We need 10,000 cheek rings a year for a horse's bit. Each one joins a bridle strap and a rein, both 10 to 19 mm wide, to the end of the mouthpiece, and keeps it from being drawn through the mouth.

It runs endlessly through a bore in the mouthpiece. Taking the bore's centre as datum, the waist there is 7.5 mm in diameter, and the wall flares to both mouths on a 30 mm radius. The ring should bear on the waist and never on the mouths, and needs at least 1.5 mm of clearance on the diameter.

Outside size 70 to 95 mm; mass up to 55 g. A rein pulls straight across from the bore: 300 N must leave it round, and at 1,500 N it may distort but not part. The bore can't be opened to let the ring in. Expect saliva, rinsing and rubbing leather.

A plain circle of round wire can run endlessly through the bore. I make it 80 mm on the wire's centre. Its inside radius of 37.25 mm is larger than the bore's 30 mm flare, so it touches at the waist.

The 300 N pull sets the wire. The bending moment is 0.318 × 300 × 40 = 3,820 N·mm, which in 5.5 mm wire gives 234 MPa. Annealed 316 stainless would yield at that, so I use it hard drawn, with 600 MPa proof stress. Wire of 6 mm would be stiffer but weighs 57 g; this ring weighs 48 g and has 2 mm of clearance.

The hoop is bent with its last quarter twisted aside, threaded through the bore, closed and butt welded. The seam is swaged cold to win back strength and dressed flush so that it passes the bore. At 1,500 N the ring will fold oval; a pull test must show that the weld holds.

The part in FreeCAD (millimetres):

```python
"""Ring, flat in XY. The origin is its own centre, not the bore's, which lies 41 mm away in the same plane when a rein pulls."""

import FreeCAD as App
import Part
from FreeCAD import Vector

RING_D = 80  # on the wire's centre
RING_WIRE = 5.5

result = Part.makeTorus(RING_D / 2, RING_WIRE / 2)
Part.show(result)
```
